The pinion that drives a gantry carriage along its rack, 120 a year.

Measured down the reducer's shaft from its 35 mm shoulder:

- Shaft: 25 mm, ending at 50, with an 8 x 7 x 40 key that stands 3 mm proud and an M8 thread in its end.
- A washer, 33 mm across and 7 thick, holds the pinion on.
- Rack: module 3, 20° pressure angle, right-hand helix of 19.53°, from 30.5 to 59.5. Its pitch line is 31.8 mm from the shaft's axis, adjustable by 2 mm.
- Beam surface at 65; nothing may touch it.
- The pinion goes in with the reducer through an 86 mm hole.
- Torque: 46 N m rated, 136 N m peak, both ways, at up to 300 rpm.
- Play in the mesh: about 0.1 mm.
- The rack is hardened, oiled and open to cardboard dust.

The axis distance sets the size: 20 teeth of module 3 at this helix give a pitch radius of 31.83 mm. The helix is left-handed to suit the rack. The tips measure 69.7 mm, so the pinion passes the 86 mm hole.

Against a hardened rack the teeth must be hard too. The part is turned from 16MnCr5, broached, hobbed and case hardened, and its bore is then ground. Flanks stay as hobbed, with 0.12 mm of backlash.

Teeth 30 mm wide cover the 29 mm rack. At peak, 4,270 / (30 x 3 x 0.34) = 140 MPa at their roots. A 42 mm hub fills the other 30 mm up to the shoulder and, being smaller than the tooth roots, lets the hob run out.

A recess 35 wide and 8 deep sinks the washer, so the pinion ends at 60, 5 mm above the beam. The key's flank sees 10,900 / (32 x 3) = 113 MPa.

The part in build123d (millimetres):

```python
"""X pinion. z = 0 is its lower, toothed end; z runs up to the shaft's shoulder at 60."""

from math import acos, atan, cos, degrees, pi, radians, sin, tan
from typing import NamedTuple
from build123d import *

UP = (0, 0, 1)
DOWN = (0, 0, -1)
ON_BASE = (Align.CENTER, Align.CENTER, Align.MIN)
HELIX, PRESSURE, BACKLASH = 19.528, 20, 0.04  # backlash in modules
PINION_L, PINION_HUB, PINION_ROOT, PINION_BORE, PINION_RECESS = 60, 42, 1, 25, (35, 8)
KEY_W = 8
KEY_HUB = 3.3
KEY_R = 0.5


class Drive(NamedTuple):
    module: float  # helical rack and pinion
    teeth: int
    face: float
    rack: float  # side of the rack's square section
    rack_length: float
    rack_hole: tuple  # screw, dowel, distance from the back
    rack_screws: tuple  # first, pitch, count
    felt: int  # teeth of the oiling pinion
    plate: tuple  # length, rear edge, front edge
    clamps: tuple  # x, and the two y of the clamping screws
    reducer: float  # diameter
    stack: tuple  # lengths of output housing, ring gear, neck and motor adapter
    nose: tuple  # pilot diameter, length
    bolt: int  # into the reducer, and through the motor's flange
    gear: float  # module of the planetary stage
    frame: float  # motor flange
    motor_pcd: float
    motor_pilot: float
    body: tuple  # width, length with the flange
    cap: tuple  # diameter, length
    shaft: tuple  # diameter, length
    bearing: tuple
    iron: tuple  # the stator's stack: start, length, outside, bore
    brake: float  # length
    plugs: tuple  # power and encoder: y, z, height of the socket, way that the cable leaves
    torque: tuple  # N m, rated and peak

    @property
    def radius(self):
        return pitch_radius(self.module, self.teeth)

    @property
    def pitch_line(self):
        return self.rack - self.module

    @property
    def height(self):
        return sum(self.stack)


X = Drive(3, 20, 30, 29, 1500, (8, 8, 9), (90, 190, 8), 18, (130, -110, 110), (50, -88, 88), 120, (38, 50, 37, 30), (80, 20), 8, 0.8,
          130, 145, 110, (120, 180), (112, 30), (22, 50), (25, 52, 15), (32, 116, 108, 63), 0, ((-14, 130, 2, DOWN), (14, 195, 2, DOWN)), (4.8, 14.3))


def pitch_radius(module, teeth):
    return module * teeth / (2 * cos(radians(HELIX)))


def rounded(corners, radius):
    with BuildSketch() as outline:
        Polygon(*corners, align=None)
        if radius:
            fillet(outline.vertices(), radius)
    return outline.sketch


def span(x0, x1, y0, y1, radius=0):
    return rounded([(x0, y0), (x1, y0), (x1, y1), (x0, y1)], radius)


def helical_gear(module, teeth, width, hand, backlash):
    """Involute teeth; one points along +x halfway across. hand: 1 right, -1 left."""
    r, slant = pitch_radius(module, teeth), atan(tan(radians(PRESSURE)) / cos(radians(HELIX)))
    base, root, tip = r * cos(slant), r - 1.25 * module, r + module
    twist = hand * width * tan(radians(HELIX)) / r

    def flank(tooth, side, radius):
        roll = acos(min(base / radius, 1))
        angle = 2 * pi * tooth / teeth - twist / 2 + side * (pi / (2 * teeth) - backlash / (2 * r) + tan(slant) - slant - tan(roll) + roll)
        return radius * cos(angle), radius * sin(angle)

    radii = [root] + [max(base, root + 0.3) + (tip - max(base, root + 0.3)) * k / 4 for k in range(5)]
    with BuildSketch() as section:
        with BuildLine():
            for tooth in range(teeth):
                Spline(*[flank(tooth, -1, radius) for radius in radii])
                RadiusArc(flank(tooth, -1, tip), flank(tooth, 1, tip), -tip)
                Spline(*[flank(tooth, 1, radius) for radius in radii[::-1]])
                RadiusArc(flank(tooth, 1, root), flank(tooth + 1, -1, root), -root)
        make_face()
    return Solid.extrude_linear_with_rotation(section.face(), (0, 0, 0), (0, 0, width), degrees(twist))


d = X

# Its bore is ground after hardening; the flanks stay as hobbed, with more backlash
with BuildPart() as piece:
    add(helical_gear(d.module, d.teeth, d.face, -1, BACKLASH * d.module))
    with Locations((0, 0, d.face)):
        Cylinder(PINION_HUB / 2, PINION_L - d.face, align=ON_BASE)
    chamfer(piece.faces().sort_by(Axis.Z)[-1].edges(), 1)
    with Locations((0, 0, PINION_L)):
        CounterSinkHole(PINION_BORE / 2, PINION_BORE / 2 + 1, PINION_L, 90)
    Cylinder(PINION_RECESS[0] / 2, PINION_RECESS[1], align=ON_BASE, mode=Mode.SUBTRACT)
    for diameter, z in ((PINION_HUB, d.face), PINION_RECESS):
        fillet([e for e in piece.edges().filter_by(GeomType.CIRCLE) if abs(2 * e.radius - diameter) + abs(e.center().Z - z) < 0.01], PINION_ROOT)
    extrude(span(0, PINION_BORE / 2 + KEY_HUB, -KEY_W / 2, KEY_W / 2, KEY_R), amount=PINION_L, dir=UP, mode=Mode.SUBTRACT)

result = piece.part
```
